We need 500,000 folding outer panels a year for the left wing of a toy pterodactyl, each reaching at least 110 mm further out than the inner end of its fold line. From that end, measured along the fold, a 1.5 mm steel pin runs from 8 to 46 mm, the inner wing's two knuckles leave the span from 17.7 to 35 mm free, and its end face, against which the open panel stops, lies 2.5 mm outboard of the pin's axis. A sprung leaf between 21.8 and 31.2 mm lies 2.65 mm from the axis, 35 degrees forward of the inboard direction, with a 48-degree nose that reaches in to 1.9 mm when free and presses with up to 5.5 N; the panel must click when open and again after folding about 110 degrees forward, turn on to about 140, and take 5 N backward at its tip.

A wide, thin panel with its own hinge barrel suits moulded ABS. The membrane measures 1.5 mm from back to front, and 2 mm beside the fold. But it slopes, so square to its face it is only 1.1 to 1.3 mm thick, and 1.7 to 1.8 mm beside the fold. A finger bone along the leading edge stiffens it, from 5.4 mm thick at the wrist to 2.8 mm near the tip.

The barrel is 17 mm long, which leaves 0.15 mm at each end, and its 1.6 mm bore turns freely on the pin. A window from the back and two troughs from the front form the bore between them, so the tool pulls straight, square to the panel.

A notch 0.45 mm deep takes the leaf's nose when the wing is open. The barrel is relieved beyond it, so the leaf rests between clicks, and a flat at 111 degrees gives the folded position.

Two 2.2 mm gussets brace the barrel against the panel, which is 2 mm thick within 10 mm of the fold's seam. The extra 0.5 mm lies on its back, clear of the inner wing when the panel folds forward. The barrel's tab is thickened with it, since a step between them would catch the tool. The window is 1.7 mm wide, just over the bore's 1.6 mm, and leaves a wall of 1.2 mm between it and the flat.

With 1.2 mm gussets, a panel of 1.5 mm throughout and a 2.3 mm window, which leaves a wall of only 0.9 mm, I estimate that local yield beside the barrel would start near 3 N at the tip, short of the 5 N asked. The gussets take 2.2 / 1.2 = 1.83 times the bending of those, and panel and wall (2 / 1.5)² = (1.2 / 0.9)² = 1.78 times. That lifts the estimate to 3 x 1.78, about 5.3 N. It leaves little to spare, so the panel must still take 5 N in a test before the tool is cut. The gussets are thicker than the panel that they stand on, and may leave shallow sink marks on its back.

CAD program (CadQuery, mm):

```python
"""Left outer wing, open, in the toy's frame: z runs up the spine from the tail's tip, x to the toy's right, y from the back to the chest.

The inner end of the fold line lies at x -73.2, y -2.9, z 127.9; from there the fold runs outward and 26.5 degrees down.
The wing is drawn for the right side, and mirrored at the end.
"""

import math
import cadquery as cq

GUSSET = 2.2  # thinner ones yield beside the barrel before the tip takes 5 N
DRAFT = 1.2
PLAY, SEAM = 0.2, 0.05
RELIEF = 0.4  # scales and wrinkles; the finer grain of the hide is etched into the tools
WRINKLE_W, WRINKLE_SINK = 2.8, 0.15
CAMBER = [(-135, 0), (-64, 0), (-50, -2.5), (-37, -7), (-24, -10), (-12, -9.5), (0, -5.5), (10, 0), (25, 10.5), (40, 23), (60, 41), (100, 78)]
MEMBRANE = 1.5
ROOT, ROOT_REACH = 2, 10  # the panel is so thick, on its back, up to this far from the fold's seam
VEIN = ((1.4, 0.45), (1.7, 1.25), (1.4, 1.15), (0.9, 0.4))  # half width and half thickness along a fold of skin
FOLD_Y = -2.9
KNUCKLE_R = 2.5
FOLD_PIN_D = 1.5
FOLD_GAP = 0.15
FOLD_PLAY = 0.1
KNUCKLES = (6.2, 17.7, 35, 48.5)  # along the fold: the inner wing has the first and last span, the outer wing the middle one
WINDOWS, WINDOW_W, HAND_TILT = ((7.4, 12.8), (22, 31), (39.8, 45.4)), 1.7, 32  # the window just clears the bore, and leaves 1.2 of wall beside the flat
TAB_SKIRT = -2.1
LEAF = (21.8, 31.2)
DETENT_AT = 215
DETENT_H = 0.45
DETENT_RAMP = 48
CAM, FOLDED = ((19, 2.5), (42, 2.1), (54, 2.1), (66, 2.1), (82, 2.35)), 111  # degrees past the notch and radius: the leaf rests between the two clicks
WRIST_GATE = (-0.2, 3.2)  # along the fold: here the seam leaves room for the gate's scar


class Wing:
    """One wing's sculpt in x (outward) and z. Rails are pairs of points on a limb's two edges."""
    def __init__(self, fold, trailing, bone, fingers, outer_veins):
        self.fold = fold  # x, z of the fold axis at the wrist, and its slope
        self.trailing = trailing  # the outer membrane, in smooth runs from corner to corner
        self.bone = bone  # rails of the wing finger, and half its thickness
        self.fingers = fingers  # x, z, radius. They lie in the panel's face
        self.outer_veins = outer_veins


LEFT = Wing(
    (73.2, 127.9, 26.5),
    (((76, 127), (116, 107)), ((116, 107), (117.5, 108.5)), ((117.5, 108.5), (120.5, 107.5), (124, 109.2)), ((124, 109.2), (137.3, 117.5), (155, 127)), ((155, 127), (155, 132.5)), ((155, 132.5), (159.5, 131.5)), ((159.5, 131.5), (160.5, 133)),
     ((160.5, 133), (163, 131.8), (165, 132.6)), ((165, 132.6), (174, 138.3), (186.7, 144.7), (197.5, 148.4))),
    ((75, 123, 70, 128.5, 2.7), (79.5, 127, 75, 132, 2.7), (85.5, 131.5, 81, 137.3, 2.65), (91.3, 137.3, 88.3, 142.3, 2.5), (100.3, 142.5, 98, 147, 2.3), (109.7, 146.5, 108, 151.5, 2.4), (122, 151.8, 121, 155.7, 2.1), (134.5, 155.3, 134, 159, 2),
     (147, 157.1, 147, 160.6, 2), (158, 157.2, 158.5, 161, 2.1), (165.5, 156.5, 167, 161.5, 2.4), (172.7, 155, 174, 158.6, 2), (185.7, 152.2, 187, 155.1, 1.8), (194.6, 149, 195.8, 151.7, 1.6), (198.3, 147.9, 199.3, 150.1, 1.4)),
    (((81.5, 134, 2), (83.3, 140, 2.7), (83.5, 145, 1.8), (83.5, 149, 1.8), (83.5, 152, 2.1)), ((84.5, 137, 1.8), (87.7, 142, 2), (90.8, 146, 1.8), (93.7, 148.5, 2.1))),
    (((112, 144.5), (138, 151.5), (162, 153), (184, 149)), ((98, 137.5), (122, 142.5), (145, 143.5), (168, 140)), ((90, 131.5), (107, 133), (121, 132.8), (147, 128)), ((104, 124), (114, 121), (121, 118), (127, 115))))
X, Y, Z = cq.Vector(1, 0, 0), cq.Vector(0, 1, 0), cq.Vector(0, 0, 1)


def turned(angle, radius=1.0):
    return radius * math.cos(math.radians(angle)), radius * math.sin(math.radians(angle))


def between(rows, steps, k, t):
    """The row at t (0 to 1) from row k to the next, on curves that pass through the rows and never overshoot them."""
    def rate(i):
        i = min(max(i, 0), len(steps) - 1)
        return [(b - a) / steps[i] for a, b in zip(rows[i], rows[i + 1])]

    def slope(i):
        return [2 * p * q / (p + q) if p * q > 0 else 0 for p, q in zip(rate(i - 1), rate(i))]

    return tuple((1 + 2 * t) * (1 - t) ** 2 * a + t * t * (3 - 2 * t) * b + steps[k] * t * (1 - t) * ((1 - t) * p - t * q)
                 for a, b, p, q in zip(rows[k], rows[k + 1], slope(k), slope(k + 1)))


def flow(rows, pitch, placed):
    """More rows, about pitch apart as measured on the first columns."""
    steps = [math.dist(a[:placed], b[:placed]) for a, b in zip(rows, rows[1:])]
    counts = [max(round(step / pitch), 1) for step in steps]
    return [between(rows, steps, k, i / n) for k, n in enumerate(counts) for i in range(n)] + [tuple(rows[-1])]


def row_at(rows, x):
    steps = [b[0] - a[0] for a, b in zip(rows, rows[1:])]
    k = max([0, *(i for i in range(len(steps)) if rows[i][0] <= x)])
    return between(rows, steps, k, (x - rows[k][0]) / steps[k])


def oval(centre, a, b, count=16):
    """A ring of points: half axes a and b."""
    return [centre + a * c + b * s for c, s in (turned(67.5 + 360 * k / count) for k in range(count))]


def middle(ring):
    return sum(ring, cq.Vector()) / len(ring)


def graded(rings):
    """More rings wherever a step is much longer than the next: a loft through uneven steps bulges."""
    rows = [tuple(c for p in ring for c in p.toTuple()) for ring in rings]
    while True:
        steps = [math.dist(a, b) for a, b in zip(rows, rows[1:])]
        long = [k for k, step in enumerate(steps) if step > 2.2 * min(steps[max(k - 1, 0):k + 2])]
        if not long:
            return [[cq.Vector(*row[i:i + 3]) for i in range(0, len(row), 3)] for row in rows]
        rows = [new for k, row in enumerate(rows) for new in ([row, between(rows, steps, k, 0.5)] if k in long else [row])]


def heading(ring, k):
    return (ring[k + 1] - ring[k - 1]) * (2 / 3) - (ring[k + 2] - ring[k - 2]) / 12


def hoop(ring):
    """A closed curve through the ring. Its ends meet a hair off tangent, which keeps a loft from twisting in a bend."""
    hair = (ring[0] - middle(ring)) / 2000
    return cq.Wire.assembleEdges([cq.Edge.makeSpline(
        [*ring, ring[0]], tangents=[heading(ring, 0) - hair, heading(ring, 0) + hair], parameters=list(range(len(ring) + 1)), scale=False)])


def skin(rings, lift, start=0, end=0):
    """A solid lofted through rings. start, end: depth of a dome that closes it. lift: y to add at each point."""
    def dome(ring, before, depth):
        if not depth:
            return []
        centre, normal = middle(ring), (ring[0] - ring[len(ring) // 2]).cross(ring[len(ring) // 4] - ring[-len(ring) // 4]).normalized()
        way = normal if normal.dot(centre - middle(before)) > 0 else normal * -1
        wide, wider = (sum((p - middle(r)).Length for p in r) for r in (ring, before))
        narrowing = min(max((wider / wide - 1) * depth / (centre - middle(before)).Length, 0), 0.5)
        return [[centre + (p - centre) * (c * (1 - narrowing * s)) + way * (depth * s) for p in ring] for c, s in map(turned, (18, 34, 48, 60, 70, 78))]

    def lifted(ring, flat):
        if not flat:
            return [p + Y * lift(p) for p in ring]
        c = middle(ring)
        slope = cq.Vector(lift(c + X * 0.5) - lift(c - X * 0.5), 0, lift(c + Z * 0.5) - lift(c - Z * 0.5))
        return [p + Y * (lift(c) + slope.dot(p - c)) for p in ring]

    rings = graded([*dome(rings[0], rings[1], start)[::-1], *rings, *dome(rings[-1], rings[-2], end)])
    return cq.Solid.makeLoft([hoop(lifted(ring, k in (0, len(rings) - 1))) for k, ring in enumerate(rings)])


def railed(rail):
    """The ring whose widest line runs between two points of the xz plane."""
    a, b = cq.Vector(rail[0], 0, rail[1]), cq.Vector(rail[2], 0, rail[3])
    half = (b - a) / 2
    return oval(a + half, half, Y * rail[4])


def strand(rows, lift, pitch=3, **ends):
    """A limb along a path in the xz plane: rows of x, z, half width, half thickness along y."""
    rows, rings = flow(rows, pitch, 2), []
    for k, (x, z, w, h) in enumerate(rows):
        a, b = rows[max(k - 1, 0)], rows[min(k + 1, len(rows) - 1)]
        rings.append(oval(cq.Vector(x, 0, z), cq.Vector(a[1] - b[1], 0, b[0] - a[0]).normalized() * w, Y * h))
    return skin(rings, lift, **{"start": rows[0][2], "end": rows[-1][2], **ends})


def wrinkle(path, lift, depth, rise=RELIEF / 2):
    """A soft ridge that rises out of the skin and sinks back, on both sides. lift: the y that lies that depth under the skin."""
    path = [cq.Vector(x, 0, z) for x, z in path]
    aside = Y.cross(path[-1] - path[0]).normalized() * (WRINKLE_W / 2)

    def section(p, crest):
        roof = [(q + Y * lift(q), Y * (depth + height)) for q, height in ((p + aside, -WRINKLE_SINK), (p, crest), (p - aside, -WRINKLE_SINK))]
        return cq.Wire.makePolygon([q + up for q, up in roof] + [q - up for q, up in roof[::-1]], close=True)

    return cq.Solid.makeLoft([section(p, rise if 0 < k < len(path) - 1 else -WRINKLE_SINK / 2) for k, p in enumerate(path)], True)


def outline(*runs):
    """A face in x and z, bounded by smooth runs of points; straight lines join one run to the next."""
    runs, edges = [[cq.Vector(x, 0, z) for x, z in run] for run in runs], []
    for run, following in zip(runs, runs[1:] + runs[:1]):
        edges.append(cq.Edge.makeSpline(run) if len(run) > 2 else cq.Edge.makeLine(*run))
        if (run[-1] - following[0]).Length > 1e-6:
            edges.append(cq.Edge.makeLine(run[-1], following[0]))
    return cq.Face.makeFromWires(cq.Wire.assembleEdges(edges))


def through(face, y0, y1):
    return cq.Solid.extrudeLinear(face.moved(cq.Location((0, y0, 0))), Y * (y1 - y0))


def end_on(plane, x):
    """A workplane across the plane's x axis: its own axes are the plane's y and z."""
    return cq.Workplane(cq.Plane(plane.toWorldCoords((x, 0, 0)), plane.yDir, plane.xDir))


def across(plane, points, x0, x1):
    """A polygon in the plane's y and z, drawn out along x."""
    return end_on(plane, x0).polyline(points).close().extrude(x1 - x0)


def block(plane, x, y):
    """A box that reaches 20 to both sides of the plane."""
    return cq.Workplane(plane).center(sum(x) / 2, sum(y) / 2).box(x[1] - x[0], y[1] - y[0], 40)


def post(plane, d, x0, x1):
    """A round post of diameter d along the plane's x axis."""
    return cq.Solid.makeCylinder(d / 2, x1 - x0, cq.Vector(x0, 0, 0), X).moved(plane.location)


def pillar(plane, x, width, z0, z1):
    """A rectangular rib with its tip at z0, growing by the draft toward z1."""
    length, grow = x[1] - x[0], abs(z1 - z0) * math.tan(math.radians(DRAFT))
    return (
        cq.Workplane(plane)
        .workplane(offset=z0)
        .center(sum(x) / 2, 0)
        .rect(length, width)
        .workplane(offset=z1 - z0)
        .rect(length + 2 * grow, width + 2 * grow)
        .loft(ruled=True)
    )


def fold_plane(wing):
    """x along the fold's pin, y across it toward the tip, z toward the back."""
    x, z, slope = wing.fold
    c, s = turned(-slope)
    return cq.Plane((x, FOLD_Y, z), (c, 0, s), (0, -1, 0))


def camber(wing, offset=0):
    plane = fold_plane(wing)
    return lambda p: row_at(CAMBER, (p - plane.origin).dot(plane.yDir))[1] + offset


def sheet(wing, y0, y1):
    """The cambered layer from y0 to y1 in front of the membrane's front face."""
    low, high = ([(n, FOLD_Y - row_at(CAMBER, n)[1] - y) for n in range(-132, 100, 4)] for y in (y0, y1))
    return (
        end_on(fold_plane(wing), -80)
        .spline(low)
        .lineTo(*high[-1])
        .spline(high[-2::-1], includeCurrent=True)
        .close()
        .extrude(230)
    )


def hand_frame(wing):
    """The outer panel lies about this frame's xz plane: x along the fold's pin, z toward the tip, y forward."""
    return fold_plane(wing).rotated((-90 - HAND_TILT, 0, 0))


def on_hand(wing, points):
    """Where points of the sculpt lie in the outer panel's own x and z."""
    frame, lift = hand_frame(wing), camber(wing, -MEMBRANE / 2)
    places = [frame.toLocalCoords(cq.Vector(x, lift(cq.Vector(x, 0, z)), z)) for x, z in points]
    return [(p.x, p.z) for p in places]


def hand_camber():
    c, s = turned(-HAND_TILT)
    rows = [(n, row_at(CAMBER, n)[1] - MEMBRANE / 2 - FOLD_Y) for n in range(-12, 100, 4)]
    return [(n * c - y * s, n * s + y * c) for n, y in rows]


HAND_CAMBER = hand_camber()


def hand_lift(p):
    return row_at(HAND_CAMBER, p.z)[1]


def veins(paths, lift, slim=1.0):
    return [strand([(*p, w, h * slim) for p, (w, h) in zip(path, VEIN)], lift, 2.5, start=0, end=0) for path in paths]


def wrinkles(paths, lift, depth, lines):
    """Staggered ridges that fan out between each two veins, on both faces of a membrane."""
    def spot(a, b, share, t):
        k = min(int(3 * t), 2)
        return [p + (q - p) * share for p, q in zip(*(between(path, (1, 1, 1), k, 3 * t - k) for path in (a, b)))]

    return [wrinkle([spot(a, b, (line + 1) / (lines + 1), start + 0.08 * (line % 2) + 0.06 * step) for step in range(7)], lift, depth)
            for a, b in zip(paths, paths[1:]) for line in range(lines) for start in (0.17, 0.55)]


def knuckle(plane, a0, a1, skirt):
    """A barrel on the pin, with a skirt toward the membrane that begins so far across."""
    return (
        cq.Workplane(plane)
        .center((a0 + a1) / 2, (skirt + KNUCKLE_R) / 2)
        .rect(a1 - a0, KNUCKLE_R - skirt)
        .extrude(6)
        .union(post(plane, 2 * KNUCKLE_R, a0, a1))
    )


def window(plane, span, depth=7):
    """Open to the back: its steel forms the front half of the pin's bore."""
    return pillar(plane, span, WINDOW_W, 0, depth)


def trough(plane, a0, a1, bore):
    """A slot open to the front: here the pin shows, and lies in the back half of its bore."""
    return pillar(plane, (a0, a1), bore + 2 * SEAM, FOLD_PLAY, -4)


def on_knuckle(angle, radius, aside=0):
    """Across the fold and toward the back."""
    c, s = turned(angle)
    return radius * c - aside * s, radius * s + aside * c


def ramp(aside):
    """A point on the flank of the leaf's nose."""
    return on_knuckle(DETENT_AT, KNUCKLE_R - DETENT_H + abs(aside) * math.tan(math.radians(DETENT_RAMP)), aside)


def detents(plane):
    """The notch for the open wing, the relief beyond its crest, and the flat for the folded wing."""
    relief = [on_knuckle(DETENT_AT + angle, r) for angle, r in CAM]
    flat = [on_knuckle(DETENT_AT + FOLDED, r, aside) for r, aside in ((KNUCKLE_R - DETENT_H, 2.5), (4, 2.5), (4, -4))]
    return [across(plane, points, LEAF[0] - 0.4, LEAF[1] + 0.4)
            for points in ([ramp(-1.2), ramp(0), ramp(1.2)], [*relief, *flat, on_knuckle(DETENT_AT + CAM[0][0], 4)])]


wing = LEFT

fold, hand = fold_plane(wing), hand_frame(wing)
tilted, a1, a2 = hand.rotated((90, 0, 0)), KNUCKLES[1] + FOLD_GAP, KNUCKLES[2] - FOLD_GAP
bone = [(*on_hand(wing, [row[:2]])[0], *on_hand(wing, [row[2:4]])[0], row[4]) for row in wing.bone]
spine = [((xa + xb) / 2, (za + zb) / 2) for xa, za, xb, zb, _ in bone[:0:-1]]
paths = [on_hand(wing, path) for path in wing.outer_veins]

panel = through(outline(*(on_hand(wing, run) for run in wing.trailing), spine), -20, 30)
part = cq.Workplane(obj=panel.moved(hand.location)).intersect(sheet(wing, -ROOT, 0))
# Away from the fold the back is taken down to the membrane
part = part.cut(sheet(wing, -2 * ROOT, -MEMBRANE).cut(block(fold, (-90, 160), (-140, KNUCKLE_R + ROOT_REACH))))
part = part.union(skin([railed(row) for row in flow(bone, 8, 4)], hand_lift, end=1.3).moved(hand.location))
for finger in wing.fingers:
    part = part.union(strand([(*on_hand(wing, [(x, z)])[0], r, min(r, 2.3)) for x, z, r in finger], hand_lift).moved(hand.location))
for ridges in (veins(paths, hand_lift, 0.8), wrinkles(paths, hand_lift, 0.8 * MEMBRANE / 2, 2)):
    part = part.union(cq.Workplane().newObject([ridge.moved(hand.location) for ridge in ridges]))

# The fold: seam, knuckle with its tab and detents, two gussets
for span, gap in (((-30, 70), SEAM), (WRIST_GATE, PLAY)):
    part = part.cut(block(fold, span, (-30, KNUCKLE_R + gap)))
part = part.union(knuckle(tilted, a1, a2, TAB_SKIRT).intersect(sheet(wing, -ROOT, 20)))  # flush with the panel's back, so that no step catches the tool
for span in ((a1, WINDOWS[1][0]), (WINDOWS[1][1], a2)):
    part = part.cut(trough(tilted, *span, FOLD_PIN_D + FOLD_PLAY))
for detent in detents(fold):
    part = part.cut(detent)
for a in (a1 + 0.3, a2 - 0.3 - GUSSET):
    part = part.union(across(tilted, [(1.2, 3.2), (1.2, -0.3), (3.6, -0.8), (9.5, 2.5), (9.5, 3.4)], a, a + GUSSET))
part = part.cut(window(tilted, WINDOWS[1]))
part = part.cut(post(fold, FOLD_PIN_D + FOLD_PLAY, 0, 45))

result = part.mirror("YZ")
```
